- Brings the weight of a free-falling test head to between 50 and 50.5 N. Parts vary, so each head is adjusted on a scale in steps of less than 0.25 N, over at least 0.6 N.
- Place: the flat top of a finger 24 mm wide and 16 mm thick, tapped M6 right through. Datum: this hole, 17 mm from the finger's end.
- An M6 x 25 cap screw holds the pieces down. A lifting pad works under the finger, so the screw's point may not come out below.
- Neighbours: a rubber buffer, its nearest edge 21 mm in front of the datum, and braces 41 mm away on both sides.
- The head stops with small knocks; nothing may work loose.
- Dusty laboratory.
- Four per machine, 240 a year.

The step must stay under 0.25 N, so I make equal discs and stack them. A steel disc 32 mm in diameter and 3 mm thick, with a 6.6 mm hole, has 2,310 mm³ and weighs 18 g, or 0.18 N. Four give 0.71 N of adjustment. The 16 mm radius leaves 5 mm to the buffer.

Steel keeps the stack low: four discs are 12 mm high, and the M6 x 25 screw then reaches 13 mm into the 16 mm finger. With three discs its point would be level with the underside, and as its length may vary by 0.4 mm it could come out below. So three or two discs take an M6 x 20 screw, and a single disc an M6 x 16.

One screw clamps the whole stack, so a knock can't shift a single disc. The discs are laser cut from 3 mm DC01 sheet, with no further machining, and zinc plated against rust.

The model, in CadQuery:

```python
"""Trim weight."""

import cadquery as cq

TRIM_D = 32
TRIM_T = 3
CLEARANCE = {3: 3.4, 4: 4.5, 5: 5.5, 6: 6.6, 8: 9, 10: 11}

d = TRIM_D
bore = CLEARANCE[6]
height = TRIM_T

result = cq.Workplane("XY").circle(d / 2).circle(bore / 2).extrude(height)
```
